Each folding arm of the drone has two joint halves, 45 mm outside, bonded to carbon tubes of 40 mm outside and 38 mm bore. Two M3 screws through each half keep its tube from turning. Their tapped holes lie underneath, 6 and 18 mm from the half's end. Design the saddle that goes under their heads, one piece for both halves.

On the outer half the screws are 10 mm long and must not enter the tube's bore, where a cable slides. There the saddle also stops a hand-moved lock sleeve. The sleeve's tail is a ring of 48 mm bore and 51 mm outside; locked, it stands 66 mm from the half's end, and it must be free to slide at least 39 mm, so that its rim clears the inner half's spring when the arm folds.

On the inner half the saddle carries a flat spring, 12 mm wide, that must lie level with the sleeve's 58 mm outside. 1,200 a year, outdoors.

Both uses ask for the same height. A 10 mm screw that ends at the bore, 19 mm from the axis, puts its head's seat at 29 mm. That is also the sleeve's radius, so a spring on the same flat lies level with it.

The top is hollowed to the joint half's 22.5 mm radius, which leaves 6.5 mm of metal at the middle and keeps the saddle from rocking. The sleeve's tail, 24 to 25.5 mm from the axis, meets the end face squarely.

At 24 mm long, flush with the half's end, it takes both screws 6 mm from its middle and leaves the sleeve 42 mm of travel. It is as wide as the spring, 12 mm, with the lower edges rounded to 1.5 mm for the hand.

The section never changes along its length, so it is sawn from profiled 6061 bar, drilled twice at 3.4 mm and anodised.

The part in OpenSCAD (millimetres):

```openscad
// Socket block. The origin lies on the joint half's axis, 12 mm from the half's end, at the middle of the block's length; x runs along the axis and z points up.

$fn = 96;

CLEAR = 3.4;  // clearance hole, M3
SOCKET_R = 22.5;
BLOCK_L = 24;
BLOCK_W = 12;
BLOCK_Z = -29;
BLOCK_SCREW = 6;
BLOCK_R = 1.5;
eps = 0.01;

module block_section() {
    difference() {
        hull() {
            for (side = [-1, 1])
                translate([side * (BLOCK_W / 2 - BLOCK_R), BLOCK_Z + BLOCK_R])
                    circle(BLOCK_R);
            translate([-BLOCK_W / 2, BLOCK_Z + BLOCK_R])
                square([BLOCK_W, 10 - BLOCK_R]);
        }
        circle(SOCKET_R, $fn = 360);
    }
}

difference() {
    rotate([90, 0, 90])
        linear_extrude(BLOCK_L, center = true)
            block_section();
    for (x = [BLOCK_SCREW, -BLOCK_SCREW])
        translate([x, 0, BLOCK_Z - eps])
            cylinder(h = 10 + eps, d = CLEAR);
}
```
